Every finger of our robot hand bends at its root about this axle. Positions are from the finger's centre plane, and both sides are alike.

The yoke below has two walls, from 4.6 to 6.5 mm out, with 2.98 mm holes. The finger's first segment straddles them and turns through 86° on bronze bushes of 3.03 mm bore and 5 mm outside diameter, from 6.6 to 9.0 mm out. The segment must not spread or slip off sideways, and there is 1 mm of room beyond each bush. Two push rods can load the joint with 520 N in all, across the axle. A lab may need to take the joint apart. Four fingers a hand, 2,000 a year.

Each bush takes 260 N, or 260/(3 × 2.4) = 36 MPa. That is fine for greased bronze on a hard, smooth shaft, so I turn the axle from 420 stainless, harden it to 45 HRC and grind it to 3 mm. It presses into the yoke's 2.98 mm holes and stays still while the segment turns.

The load acts 1.3 mm outside the yoke wall. The end is drilled there, and bending comes to about 139 MPa, low for hardened steel.

Both ends are tapped M1.6, 3.2 mm deep. A flat screw head wider than the bush keeps the segment from spreading, and the screws come out again for repair. The axle is 18.2 mm long, 0.1 mm beyond each bush, so the heads tighten on the axle and leave the segment free. Small 0.15 mm chamfers start it in the holes.

The model, in OpenSCAD:

```openscad
// Knuckle axle.

$fn = 96;

AXLE = 3;
AXLE_SCREW = 1.6;
AXLE_THREAD = 3.2;
PITCHES = [[1.6, 0.35], [2, 0.4], [3, 0.5], [8.5, 0.5]];  // all fixing threads in metal get medium threadlocker
HALF = 9;
CHAMFER = 0.15;

half = HALF + 0.1;
eps = 0.01;

// A blind thread down from z = 0, with its core hole three pitches deeper.
module tapped(d, depth) {
    pitch = lookup(d, PITCHES);
    floor_depth = depth + 3 * pitch;
    translate([0, 0, -depth])
        cylinder(d = d, h = depth + eps);
    translate([0, 0, -floor_depth])
        cylinder(d = d - pitch, h = floor_depth);
}

module shaft() {
    r = AXLE / 2;
    rotate_extrude()
        polygon([
            [0, -half],
            [r - CHAMFER, -half],
            [r, -half + CHAMFER],
            [r, half - CHAMFER],
            [r - CHAMFER, half],
            [0, half]
        ]);
}

difference() {
    shaft();
    for (turn = [0, 180])
        rotate([turn, 0, 0])
            translate([0, 0, half])
                tapped(AXLE_SCREW, AXLE_THREAD);
}
```
